A small robot carries each gearmotor above its driven axle, and this part holds it to the side rail. Sizes are from the axle's centre.
- The rail is a 25.4 mm square tube centred on the axle. Its outer face has 5.1 mm holes for No. 10 screws at 19.05 mm to either side, 6.35 mm above and below.
- A bushing flange of 22 mm diameter turns on the axle against that face.
- The gearmotor seats in the plane of the rail's outer face, with a pilot 21.7 mm across and 2 mm high and four M3 threads on a 28 mm circle, at the top, bottom and sides. Three screws are enough.
- The motor's axis must sit at either 51.0 or 63.7 mm above the axle.
- Gears turn 12.7 mm outboard of the rail's face; screw heads must stay clear.
- Nothing may hang below the rail.
- The motor reacts with 1.2 N m, and its gear with 50 N, 19 mm outboard of the face.
- Dry indoor use; 4,000 a year.

Everything this part joins lies in one plane, so a flat plate does the job, laser-cut from 3 mm 6061-T6 and tumbled. With 4.8 mm screw heads it stands 7.8 mm high, inside the 12.7 mm limit.

A 22 mm slot with ends centred at 51.0 and 63.7 mm guides the pilot at both heights. Each height has three M3 clearance holes; the fourth would fall in the slot. The thinnest metal, between slot and holes, is 1.4 mm.

An open arch 23 mm wide clears the turning flange by 0.5 mm all round. The foot is 50.8 mm wide to take the four rail screws and ends level with the rail's underside. From there the sides taper to a 19.05 mm radius round the upper motor position.

Beside the slot 9.9 mm of metal remains across the upper holes. If the gear's whole 50 N × 19 mm bent that section, it would see about 64 MPa, well below yield.

CAD program (CadQuery, mm):

```python
"""Motor plate. The origin is on the rear axle. The slot takes the motor at two heights, for 80 or 100 teeth in all."""

import math
import cadquery as cq

GRID = 12.7
GRID_HOLE = 5.1  # clears a No. 10 screw
BORE_PITCH = 3 * GRID
MESH_ROOM = 0.2  # added to the spur pair's centres, since the robot's weight lifts the axle's gear
MOTOR_RISE = 4 * GRID + MESH_ROOM
PLATE_T = 3  # the nearest stock sheet to 1/8 inch
PLATE_TOP_R, PLATE_SLOT = 19.05, 22
PLATE_ARCH = 23  # clears the bushing's flange
PLATE_BOLTS = [(x * BORE_PITCH / 2, y * GRID / 2) for x in (-1, 1) for y in (-1, 1)]
MOUNT_PCD, MOUNT_HOLE, MOUNT_ANGLES = 28, 3.2, (0, 180, 270)


def polar(x, y, radius, degrees):
    return x + radius * math.cos(math.radians(degrees)), y + radius * math.sin(math.radians(degrees))


foot_x, foot_y, foot_r, top = BORE_PITCH / 2, -GRID / 2, GRID / 2, MOTOR_RISE + GRID
lean = math.degrees(math.atan2(top - foot_y, -foot_x) - math.acos((foot_r - PLATE_TOP_R) / math.hypot(foot_x, top - foot_y)))
low, high = polar(foot_x, foot_y, foot_r, lean), polar(0, top, PLATE_TOP_R, lean)
foot_mid = polar(foot_x, foot_y, foot_r, (lean - 90) / 2)
mounts = [polar(0, y, MOUNT_PCD / 2, way * a) for y, way in ((MOTOR_RISE, 1), (top, -1)) for a in MOUNT_ANGLES]

plate = (
    cq.Workplane("XY")
    .moveTo(-foot_x, -GRID)
    .lineTo(foot_x, -GRID)
    .threePointArc(foot_mid, low)
    .lineTo(*high)
    .threePointArc((0, top + PLATE_TOP_R), (-high[0], high[1]))
    .lineTo(-low[0], low[1])
    .threePointArc((-foot_mid[0], foot_mid[1]), (-foot_x, -GRID))
    .close()
    .extrude(PLATE_T)
)
plate = (
    plate.pushPoints([(0, -GRID)])
    .slot2D(2 * GRID + PLATE_ARCH, PLATE_ARCH, 90)
    .cutThruAll()
    .edges(cq.selectors.BoxSelector((-GRID, -GRID - 1, -1), (GRID, -GRID + 1, PLATE_T + 1)))
    .fillet(1.5)
)
plate = (
    plate.pushPoints([(0, MOTOR_RISE + GRID / 2)])
    .slot2D(GRID + PLATE_SLOT, PLATE_SLOT, 90)
    .cutThruAll()
    .pushPoints(PLATE_BOLTS)
    .circle(GRID_HOLE / 2)
    .cutThruAll()
    .pushPoints(mounts)
    .circle(MOUNT_HOLE / 2)
    .cutThruAll()
)

result = plate
```
